The sweeper's two dust filters stand in an upright chest under the air hood. This note covers the chest's front and side walls. Its floor, its rear frame and the wall that seats the filters will be cut to match.

From the deck (z = 0), the middle (x = 0) and the suction hose's axis (y = 0, rearward positive): the hood's underside is at z = 911, and its air openings reach x = ±254 and from y = 106 to 317. The filters are 230 mm wide and 650 mm high, side by side with centres at x = ±127, and come out to the rear. The hose is 176 mm across its folds. To the right of it, the fan casing's floor reaches back to y = 96. Drawer sides run at x = ±288, from y = 140 rearward. A shaker cable leaves on the left at y = 293, z = 418, with a grommet for a 12 mm hole.

Inside there is dust and up to 3 kPa of suction. We make 150 a year.

Filters that come out to the rear leave three walls to close, so the shell is a U, open behind. I fold it from one 2 mm sheet of 5052-H32; both front corners are then bends and cannot leak.

Outside it is 544 mm wide. That covers the hood's openings, gives each filter 28 mm to the side wall, and stays 16 mm inside the drawer. The front stands at y = 98, 10 mm behind the hose's folds and 2 mm behind the fan casing's floor. The sides run back 224 mm, past the last air opening. The height is 891 mm, from 20 mm over the deck up to the hood, where the shell is welded on.

The front wall is the largest flat area: 3,000 × 0.54 × 0.89 = 1.4 kN of suction. It will bow inward by some millimetres, to be measured on the first chest. The only hole is the 12 mm one for the cable, cut with the outline.

CAD program (CadQuery, mm):

```python
"""Chest shell. The origin is 870 ahead of the hose's axis and 422 under the deck; +x is the left."""

import cadquery as cq

SKIN = 2
HEADER_Z = 1288
HOOD_FLOOR = HEADER_Z + 45
FLOOR_T = 3
CHEST_HALF = 272
CHEST_Y = (968, 1195)
CHEST_LOW = 440
FILTER_Z = 930


def block(half, front, bend):
    """A block from front to the chest's rear, with its two front corners rounded."""
    return (
        cq.Workplane("XY", origin=(0, front, CHEST_SOLE))
        .box(2 * half, CHEST_REAR - front, HOOD_FLOOR - CHEST_SOLE, centered=(True, False, False))
        .edges("|Z and <Y")
        .fillet(bend)
    )


CHEST_SOLE = CHEST_LOW + SKIN
CHEST_REAR = CHEST_Y[1] - FLOOR_T
CHEST_WAY = (CHEST_Y[1] - 32, FILTER_Z - 90, 12)  # y, z and diameter of the shaker's cable way

shell = block(CHEST_HALF, CHEST_Y[0], 2 * SKIN).cut(block(CHEST_HALF - SKIN, CHEST_Y[0] + SKIN, SKIN))
cable_way = (
    cq.Workplane("YZ", origin=(CHEST_HALF, *CHEST_WAY[:2]))
    .circle(CHEST_WAY[2] / 2)
    .extrude(-SKIN)
)

result = shell.cut(cable_way)
```
